The left side of a hydraulic cart needs a removable cover, 60 a year. Positions are y from the front face and z from the floor. It lies on a flat frame, under 36 to 40 mm lips of the front, deck and roof, and follows a 45 degree console between (352, 1,088) and (615, 1,351). It runs from y 4, behind the front's bend, to y 1,748, flush with the end panel, and down to the frame's underside at z 280. The frame has M6 threads at z 317.5 for y 22, 805 and 1,592, and at (22, 885), (324, 1,070), (489, 1,211), (827, 1,333) and (1,587, 1,333). An electrical box fixed to the frame has a rim of 1,044 × 424 mm, centred at (1,180, 1,010), that stands outside the cover's plane; the box's lid is 1,049 × 429 mm. Two hose hangers bolt through to the posts with M8 screws at y 633 and 1,726, z 940 and 1,025. The hangar floor is hosed down.

The neighbours' lips hold and stiffen the edges, so the panel can stay flat: 2 mm S235, laser cut and powder coated, with no folds or welds.

The box is already in the frame when the panel goes on, so the opening must pass over its rim. I make it 1,048 × 428 mm, 2 mm clear all round. The box's lid is still half a millimetre larger on each side and hides the gap. It does not seal it: the rim stands 23 mm outside the sheet, so 34 mm stays open beside the box at each end, and the lid's lips stop 11 mm short of the sheet. Spray can get in there, as it can through the cabinet's vent slots.

Between the opening and the hanger holes 17 to 18 mm of sheet remains. The hangers clamp the panel against the posts, so their load goes into the frame and not into this strip.

Holes are 7.5 mm for M6 and 10 mm for M8, to take up the errors of a welded frame and its coat.

The part in FreeCAD (millimetres):

```python
"""Left panel, drawn flat: x is the brief's y, y is its z, and z = 0 is the face that lies on the frame."""

import FreeCAD as App
import Part
from FreeCAD import Vector

CLEAR = {5: 5.8, 6: 7.5, 8: 10, 12: 13.5, 16: 17.5}  # the small sizes leave room for a welded frame and its coat
T = 2
PLATE = 3
LENGTH = 1750
BASE, DECK, ROOF = 280, 1092, 1355
SLOPE_FOOT = 352
SLOPE_HEAD = SLOPE_FOOT + ROOF - DECK
HANGER_Z = 1060
HANGER_BOLTS = (-35, -120)
RAFTER = 20
REAR = LENGTH - 2 * T
BEAM_Z = BASE + 37.5
FRONT_Y = T + 20
MID_Y = 633
PILLAR_Y = REAR - 20
DECK_Z, ROOF_Z, WAIST_Z, BOX_Z = DECK - T - 20, ROOF - T - 20, 1210, 810
SILL_SCREWS = (805, 1592)
ROOF_SCREWS = (827, 1587)
CORNER_SCREW = 885
LIP_SCREW = 324
RAFTER_SCREW = 181
RAFTER_W = -PLATE - RAFTER / 2
CONSOLE = App.Placement(Vector(0, SLOPE_FOOT, DECK), App.Rotation(Vector(1, 0, 0), 45))
BOX = (980, WAIST_Z - BOX_Z - 40)
PANEL_BOARD = (1180, (WAIST_Z + BOX_Z) / 2)
RIM = 32

RAFTER_AT = CONSOLE.multVec(Vector(0, RAFTER_SCREW, RAFTER_W))
SIDE_HOLES = [*((y, BEAM_Z) for y in SILL_SCREWS), (RAFTER_AT.y, RAFTER_AT.z)]
CORNER_HOLES = [(FRONT_Y, BEAM_Z), (FRONT_Y, CORNER_SCREW), (LIP_SCREW, DECK_Z)]
ROOF_HOLES = [(y, ROOF_Z) for y in ROOF_SCREWS]


def drills(points, diameter):
    return [Part.makeCylinder(diameter / 2, 3 * T, Vector(x, y, -2 * T)) for x, y in points]


def side_sheet():
    outline = [
        (2 * T, BASE),
        (REAR + T, BASE),
        (REAR + T, ROOF - 2 * T),
        (SLOPE_HEAD, ROOF - 2 * T),
        (SLOPE_FOOT, DECK - 2 * T),
        (2 * T, DECK - 2 * T),
    ]
    wire = Part.makePolygon([Vector(x, y, 0) for x, y in outline + outline[:1]])
    sheet = Part.Face(wire).extrude(Vector(0, 0, -T))
    return sheet.cut(drills(SIDE_HOLES + CORNER_HOLES + ROOF_HOLES, CLEAR[6]))


def around(margin):
    """Length and height of an outline this far outside the box."""
    return [size + 2 * margin for size in BOX]


length, height = around(RIM + 2)
window = Part.makeBox(
    length, height, 4 * T,
    Vector(PANEL_BOARD[0] - length / 2, PANEL_BOARD[1] - height / 2, -2 * T),
)
upright = [e for e in window.Edges if abs(e.tangentAt(e.FirstParameter).z) > 0.9]
window = window.makeFillet(5, upright)

hangers = [(y, HANGER_Z + z) for y in (MID_Y, PILLAR_Y) for z in HANGER_BOLTS]
result = side_sheet().cut(drills(hangers, CLEAR[8])).cut(window)
Part.show(result)
```
